Where one column tube slides out of another, the open end needs a neat closing ring that also holds a wiper. The datum is the column's axis at the fixed tube's end.

- Fixed tube: 122 × 157 mm outside, faces slightly crowned, corners R10. Its end has four 4.2 mm ports at (±55.3, ±36).
- Sliding tube, on the same axis: 103 × 138 mm, likewise crowned, corners R10. It must not touch the ring.
- Wiper: a flat rubber ring 1 mm thick, reaching 6.5 mm out from the sliding tube. It lies flush in the ring's top, and its inner lip bends up and down.
- A cover on the sliding tube comes down to 10 mm above the fixed tube's end.
- Load: knocks and wiping with disinfectant.
- Quantity: 100 a year.

At a hundred a year a mould for a plain ring is hard to justify, so it is milled from ABS plate, taped down, the underside with its holes first.

The outline is the fixed tube's own, so the faces run through. The ring is 8 mm high, which leaves 2 mm under the descending cover. The opening stands 0.9 mm off the sliding tube all round.

The wiper lies in a recess 1 mm deep that reaches 6.7 mm from the tube, 0.2 mm more than the rubber. Outside it 2.8 mm remains, which the chamfer on the outer edge narrows to a wall 2.6 mm wide at its foot and 1.6 mm at its top. The recess's inner edge is bevelled by 1.6 mm, so the lip can bend down without being pinched.

Four blind holes, 4.7 mm wide and 5.3 mm deep, stand over the ports, and spring pins pressed into the ports reach up into them. A 4 mm slotted pin is 4.4 to 4.6 mm wide when free, 0.2 to 0.4 mm more than the port's own 4.2 mm. In a hole of that width the pin would close only in part and keep the ABS round it stretched, and stretched ABS can crack under disinfectant. Each hole keeps 1.8 mm of plastic toward the opening. The pins only locate the ring, and a thin bead of neutral-cure silicone on the tube's end holds it. The pins leave it up to 0.25 mm of play either way, so it is set flush with the tube's faces before the silicone cures. The top outer edge has a 1.2 mm chamfer.

CAD program (build123d, mm):

```python
"""Middle rim."""

from math import cos, dist, radians, tan
from typing import NamedTuple
from build123d import *

Z = (0, 0, 1)
QUADRANTS = [(1, 1), (-1, 1), (-1, -1), (1, -1)]


def slope(angle):
    return tan(radians(angle))


DRILL_POINT = 0.3  # point length over diameter


class Drilled(NamedTuple):
    """A hole from its mouth along a direction; depth is that of the full diameter."""

    at: tuple
    along: tuple
    d: float
    depth: float
    tap: float = 0
    tap_depth: float = 0
    sink: float = 0
    ream: float = 0
    flat: bool = False


OUTER_W, OUTER_D, TUBE_STEP, TUBE_CORNER_R, CROWN, CROWN_R = 141, 176, 9.5, 10, 3, 500
RIM_H = 8
RIM_PLAY = 0.9
RIM_CHAMFER = 1.2
WIPER_T = 1
WIPER_W = 6.5
WIPER_RELIEF = 1.6
WIPER_REBATE = WIPER_W + 0.2
RIM_HOLE_D = 4.7  # clears a 4 mm slotted pin, up to 4.6 wide when free; silicone holds the ring
PORT_DEPTH = 4.5
RIM_PIN_UP = 5


def turned(profile):
    """The (radius, z) profile revolved about Z."""
    with BuildPart() as part:
        with BuildSketch(Plane.XZ):
            Polygon(*profile, align=None)
        revolve(axis=Axis.Z)
    return part.part


def aimed(at, along):
    """The place whose +Z points along."""
    return Location(Plane(origin=at, z_dir=along))


def mouth(hole, lift=0):
    """The place of a screw that goes into the hole, its head lift above the mouth."""
    return aimed(hole.at, -Vector(hole.along)) * Pos(0, 0, lift)


def cutters(holes):
    """The room that drill, reamer, tap and countersink leave."""
    rooms = []
    for hole in holes:
        r = (hole.ream or hole.d) / 2
        if hole.sink:
            top = [(hole.sink / 2, 0), (r, r - hole.sink / 2)]
        elif hole.tap:
            top = [(hole.tap / 2, 0), (hole.tap / 2, -hole.tap_depth), (r, -hole.tap_depth)]
        else:
            top = [(r, 0)]
        rooms.append(mouth(hole) * turned([(0, 0), *top, (r, -hole.depth), (0, -hole.depth - DRILL_POINT * hole.d * (not hole.flat))]))
    return rooms


def corners(sketch, *points):
    """The sketch's vertices nearest to the points."""
    return [min(sketch.vertices(), key=lambda v: dist((v.X, v.Y), point)) for point in points]


def drilled(blank, holes):
    with BuildPart() as part:
        add(blank)
        add(cutters(holes), mode=Mode.SUBTRACT)
    return part.part


def column_corner(inset):
    """Where the crowned faces would meet, and their peaks on the two axes."""
    peak_x, peak_y = (size / 2 + (CROWN_R - inset) * (1 / cos(radians(CROWN)) - 1) - inset for size in (OUTER_W, OUTER_D))
    k = slope(CROWN)
    return (peak_x - k * peak_y) / (1 - k * k), (peak_y - k * peak_x) / (1 - k * k), peak_x, peak_y


def column_outline(inset, corner_r=TUBE_CORNER_R):
    x, y, peak_x, peak_y = column_corner(inset)
    peaks = [(peak_x, 0), (0, peak_y), (-peak_x, 0), (0, -peak_y)]
    tips = [(i * x, j * y) for i, j in QUADRANTS]
    with BuildSketch() as outline:
        Polygon(*(point for pair in zip(peaks, tips) for point in pair), align=None)
        fillet(corners(outline, *peaks), CROWN_R - inset)
        fillet(corners(outline, *tips), corner_r)
    return outline.sketch


def side_ports(stage, y, depth):
    peak_x = column_corner(stage * TUBE_STEP)[2]
    return [(i * round(peak_x - y * slope(CROWN) - depth, 1), j * y) for i, j in QUADRANTS]


END_PORT_X = 26
END_PORTS = [(i * END_PORT_X, j * round(column_corner(0)[3] - END_PORT_X * slope(CROWN) - PORT_DEPTH, 1)) for i, j in QUADRANTS]
INNER_PORTS = [side_ports(2, 37 if i > 0 else 45, 7.4)[k] for k, (i, _) in enumerate(QUADRANTS)]  # the sliding tube's own ports, which this ring doesn't use
PORTS = [side_ports(0, 45, PORT_DEPTH) + END_PORTS, side_ports(1, 36, PORT_DEPTH), INNER_PORTS]  # M5 screw ports


def round_next_tube(stage, gap):
    return column_outline((stage + 1) * TUBE_STEP - gap, TUBE_CORNER_R + gap)


def rim_holes(stage):
    return [Drilled((x, y, 0), Z, RIM_HOLE_D, RIM_PIN_UP + 0.3, flat=True) for x, y in PORTS[stage][:4]]


stage = 1

with BuildPart() as part:
    extrude(column_outline(stage * TUBE_STEP), amount=RIM_H)
    chamfer(part.edges().group_by(Axis.Z)[-1], RIM_CHAMFER)
    extrude(round_next_tube(stage, RIM_PLAY), amount=RIM_H, mode=Mode.SUBTRACT)
    extrude(Pos(0, 0, RIM_H - WIPER_T) * round_next_tube(stage, WIPER_REBATE), amount=WIPER_T, mode=Mode.SUBTRACT)
    chamfer(part.faces().filter_by(Axis.Z).sort_by(Axis.Z)[-2].inner_wires()[0].edges(), WIPER_RELIEF)

result = drilled(part.part, rim_holes(stage))
```
